- Closes the front of a 50 W motor, holds the rotor's front bearing and mounts the motor on a gearbox.
- Datum: the mounting face; plus is into the motor.
- Gearbox: 22 mm pilot bore, 2.2 mm deep. Four M3 screws on a 29 mm circle, at 45 degrees, reach 5 mm in.
- Bearing: 16 mm across, from 0 to 5, on a 5 mm shaft. No pressing force may pass its balls. A spring loads it forward with about 15 N.
- Can: steel, 40 mm outside, 37.4 mm bore, front end at 1.5. Its rim can be rolled inward after assembly.
- Stator: its insulator begins at 6.3. A 2.4 mm peg, 15.8 mm off the axis at 170 degrees, reaches to 1.0 and sets the angle. Its tip has a 0.3 mm chamfer.
- Torque 0.21 N m, up to about 100 °C. 20,000 a year.

Pockets, a blind hole and a stepped disc, 20,000 times a year, suit a die casting in A380. The mounting face, both bores and the whole outside with its groove are turned afterwards, and the screw holes drilled and tapped.

The bearing seat is 16.02 mm, so the outer ring slides in and is bonded; its balls see no pressing force. A 13 mm hole ahead of it leaves the shoulder that takes the spring's load.

A 40 mm rim, 1.5 mm thick, stops against the can's end. Behind it, 37.45 mm presses into the can. A groove 1.5 mm wide, 36.6 mm at its floor, receives the rolled rim, so no screw passes the winding.

The body ends at 5.5 mm, 0.8 mm before the stator's insulator, and gives the M3 screws their full 5 mm. Three pockets between the screws go down to a 3 mm floor, which evens the casting's wall. The peg's hole is 3 mm wide and 4.7 mm deep. Cast faces have 3 degrees of draft.

CAD program (CadQuery, mm):

```python
"""Front shield."""

import math
import cadquery as cq

LEAD_IN = 0.3  # chamfers that guide one piece into another
SLIP = 0.03  # play of a spigot, taken off the spigot
SCREW_THREAD = 3
PILOT_D = 22
PILOT_H = 2
MOTOR_SCREW_R = 14.5
MOTOR_SCREW_TURN = 45
CAN_D = 40
CAN_FRONT_BORE = 37.4
CAN_GRIP = 0.05
ROLL_L = 1.5
ROLL_DEPTH = 0.4
SHIELD_RIM = 1.5
SHIELD_T = 5.5
SHIELD_WALL = 3
SHIELD_HOLE_D = 13
CORE_DRAFT = 3
PEG_R = 15.8
PEG_TURN = 170
PEG_HOLE_D = 3
PEG_HOLE_DEPTH = 4.7
MOTOR_BEARING_D = 16
BOND_GAP = 0.02  # play of a seat that is bonded with retaining compound
CAP_D = 43


def contour(way, *rows):
    """Points (diameter, z) along turned steps (d, from, to, first chamfer, last chamfer); way is -1 outside and 1 in a bore."""
    points = []
    for d, z0, z1, first, last in ((*row, 0, 0)[:5] for row in rows):
        points += [(d + 2 * way * first, z0), (d, z0 + first)] if first else [(d, z0)]
        points += [(d, z1 - last), (d + 2 * way * last, z1)] if last else [(d, z1)]
    return points


def outside(*rows):
    return contour(-1, *rows)


def bore(*rows):
    return contour(1, *rows)


def polar(r, degrees):
    return r * math.cos(math.radians(degrees)), r * math.sin(math.radians(degrees))


FRONT_SHIELD_SKIN = outside((PILOT_D - SLIP, -PILOT_H, 0, LEAD_IN), (CAN_D, 0, SHIELD_RIM), (CAN_FRONT_BORE + CAN_GRIP, SHIELD_RIM, SHIELD_T, 0, LEAD_IN))
FRONT_SHIELD_BORE = bore((SHIELD_HOLE_D, -PILOT_H, 0), (MOTOR_BEARING_D + BOND_GAP, 0, SHIELD_T, 0, LEAD_IN))
POCKET_R, POCKET_W = 13.6, 5.6
FRONT_POCKETS = [(-20, 20), (70, 110), (250, 290)]  # angles, between the screws


def arc_slot(first, last, width, z):
    """Outline of a slot along an arc, with round ends."""
    inner, outer = POCKET_R - width / 2, POCKET_R + width / 2
    middle = (first + last) / 2
    (x0, y0), (x1, y1) = polar(POCKET_R, first), polar(POCKET_R, last)
    dx0, dy0 = polar(width / 2, first - 90)
    dx1, dy1 = polar(width / 2, last + 90)
    return (
        cq.Workplane("XY", origin=(0, 0, z))
        .moveTo(*polar(outer, first))
        .threePointArc(polar(outer, middle), polar(outer, last))
        .threePointArc((x1 + dx1, y1 + dy1), polar(inner, last))
        .threePointArc(polar(inner, middle), polar(inner, first))
        .threePointArc((x0 + dx0, y0 + dy0), polar(outer, first))
        .close()
        .val()
    )


def pocket(first, last):
    """A drafted core, rounded at the bottom."""
    bottom_w = POCKET_W - 2 * (SHIELD_T - SHIELD_WALL) * math.tan(math.radians(CORE_DRAFT))
    core = cq.Solid.makeLoft(
        [arc_slot(first, last, bottom_w, SHIELD_WALL), arc_slot(first, last, POCKET_W, SHIELD_T)],
        True,
    )
    return cq.Workplane(obj=core).faces("<Z").edges().fillet(0.8)


# The blind hole for the stator's peg
peg_hole = (
    cq.Workplane("XY", origin=(0, 0, SHIELD_T))
    .pushPoints([polar(PEG_R, PEG_TURN)])
    .circle(PEG_HOLE_D / 2)
    .extrude(-PEG_HOLE_DEPTH, taper=CORE_DRAFT)
    .faces("<Z")
    .edges()
    .fillet(0.5)
)

roll = (
    cq.Workplane("XY", origin=(0, 0, SHIELD_RIM))
    .circle(CAP_D / 2)
    .circle(CAN_FRONT_BORE / 2 - ROLL_DEPTH)
    .extrude(ROLL_L)
)

screw_holes = (
    cq.Workplane("XY")
    .polarArray(MOTOR_SCREW_R, MOTOR_SCREW_TURN, 360, 4)
    .circle(SCREW_THREAD / 2)
    .extrude(SHIELD_T)
)

shield = (
    cq.Workplane("XZ")
    .polyline([(d / 2, z) for d, z in FRONT_SHIELD_SKIN + FRONT_SHIELD_BORE[::-1]])
    .close()
    .revolve(360, (0, 0, 0), (0, 1, 0))
)
# The cores that keep the casting's wall even
for first, last in FRONT_POCKETS:
    shield = shield.cut(pocket(first, last))
shield = shield.cut(peg_hole).cut(roll).cut(screw_holes)

result = shield
```
